Design the arm that pushes a used tip off a pipette's shaft. Heights are from the shaft's lower end, on its axis.

1. The tip's rim is at height 8, 6.8 mm inside and 8 mm outside. Start 1 mm above it and push it to the shaft's end: 9 mm of travel.
2. The shaft is 6.3 mm across at its end, 7.2 at 41, 8.2 at 42.5 and 9.3 at 96, then 16 from 97. A nut above it widens from 17.6 at 112 to 24 at 129.4.
3. The arm is driven by a 3 mm rod, parallel to the shaft and 19 mm in front. The rod ends at 131.5 and has a 6 mm shoulder at 141. A rubber ring on it, 3.7 mm across at 134.5, can hold the arm.
4. The tip resists with 4.4 N; if it jams, up to 26 N.
5. Comes off by hand; autoclaved at 121 °C.
6. 10,000 a year.

The sleeve must land on a rim only 0.6 mm wide, and its end should not stand out past that rim, so its wall is thin. Stainless sheet 0.5 mm thick does this and stands the autoclave. The sleeve is 6.8 mm inside and 7.8 mm outside, and bears on the rim with its whole edge.

One blank makes the whole arm. It is pressed into a cranked channel that follows the shaft and steps out round the nut. Then both ends are curled shut: the lower into the sleeve, the upper into a 3.1 mm socket for the rod. The socket's mouth is flared to let the rubber ring in, and a bead 0.25 mm deep lets it snap home.

The channel is most stressed near height 118, where it leans out. There 4.4 N acts about 17 mm off centre: 76 N mm on 1.6 mm³, or roughly 50 MPa. A jammed tip could bring about 290 MPa, enough to bend annealed sheet, if the shaft did not steady the sleeve. I accept this as the weak spot, to be tested.

The model, in CadQuery:

```python
"""Ejector arm."""

import math
import cadquery as cq

FOOT = 130
TIP_MOUTH = 6.8
TIP_SEAT = 8
TIP_GAP = 1
ROD_D, ROD_Z, ARM_END = 3, 19, TIP_SEAT + TIP_GAP
KEEPER_Y = 134.5
ARM_T = 0.5
ARM_TOP = 141
SOCKET_R, SLEEVE_R, CLOSED = ROD_D / 2 + 0.05 + ARM_T, TIP_MOUTH / 2 + ARM_T, 178
SOCKET_FORM = [(ARM_TOP, 0.4), (ARM_TOP - 1, 0), (KEEPER_Y + 0.35, 0), (KEEPER_Y - 0.15, 0.25), (KEEPER_Y - 1, 0.25), (KEEPER_Y - 1.5, 0), (FOOT, 0)]  # y, rise: a flared mouth, and a bead that the keeper ring snaps into
ARM_ROWS = [  # runs of: y, crown's z, outer radius, half of the angle that the sheet wraps
    [(130, ROD_Z + SOCKET_R, SOCKET_R, CLOSED), (128, 21.05, 2.2, 165), (126, 20.85, 2.35, 140), (123, 20.2, 2.55, 112), (118, 18.5, 3.2, 82), (108, 14.8, 5.2, 57), (98, 10.9, 6.8, 50),
     (93, 8.9, 6.7, 50), (89, 7.3, 6.3, 53), (86, 6.3, 6, 55), (83, 5.8, 5.8, 56), (80, 5.7, 5.8, 56)],
    [(80, 5.7, 5.8, 56), (47, 5.1, 5.4, 60)],
    [(47, 5.1, 5.4, 60), (24, 4.3, 4.3, 76)],
    [(24, 4.3, 4.3, 76), (21.5, 4.2, 4.2, 92), (19.5, 4.15, 4.15, 118), (18, 4.1, 4.1, CLOSED)],
    [(18, 4.1, 4.1, CLOSED), (ARM_END, SLEEVE_R, SLEEVE_R, CLOSED)]]


def across(y):
    """The plane of (x, z) at height y."""
    return cq.Workplane("XZ", origin=(0, y, 0))


def inner_wrap(r, wrap):
    """Where the channel is open, its edges are trimmed level."""
    return math.degrees(math.acos(r * math.cos(math.radians(wrap)) / (r - ARM_T))) if wrap < 90 else wrap


def arm_section(y, crown, r, wrap):
    def at(radius, angle):
        """The point at an angle from the crown."""
        a = math.radians(angle)
        return radius * math.sin(a), crown - r + radius * math.cos(a)

    inner, half = r - ARM_T, inner_wrap(r, wrap)
    return (
        across(y)
        .moveTo(*at(r, wrap))
        .threePointArc(at(r, 0), at(r, -wrap))
        .lineTo(*at(inner, -half))
        .threePointArc(at(inner, 0), at(inner, half))
        .close()
        .val()
    )


def make_ejector_arm():
    """A cranked channel, curled into a socket for the rod and a sleeve round the shaft."""
    socket = [arm_section(y, ROD_Z + SOCKET_R + rise, SOCKET_R + rise, CLOSED) for y, rise in SOCKET_FORM]
    arm = cq.Workplane(obj=cq.Solid.makeLoft(socket, True))
    for run in ARM_ROWS:
        arm = arm.union(cq.Workplane(obj=cq.Solid.makeLoft([arm_section(*row) for row in run])))
    return arm


result = make_ejector_arm()
```
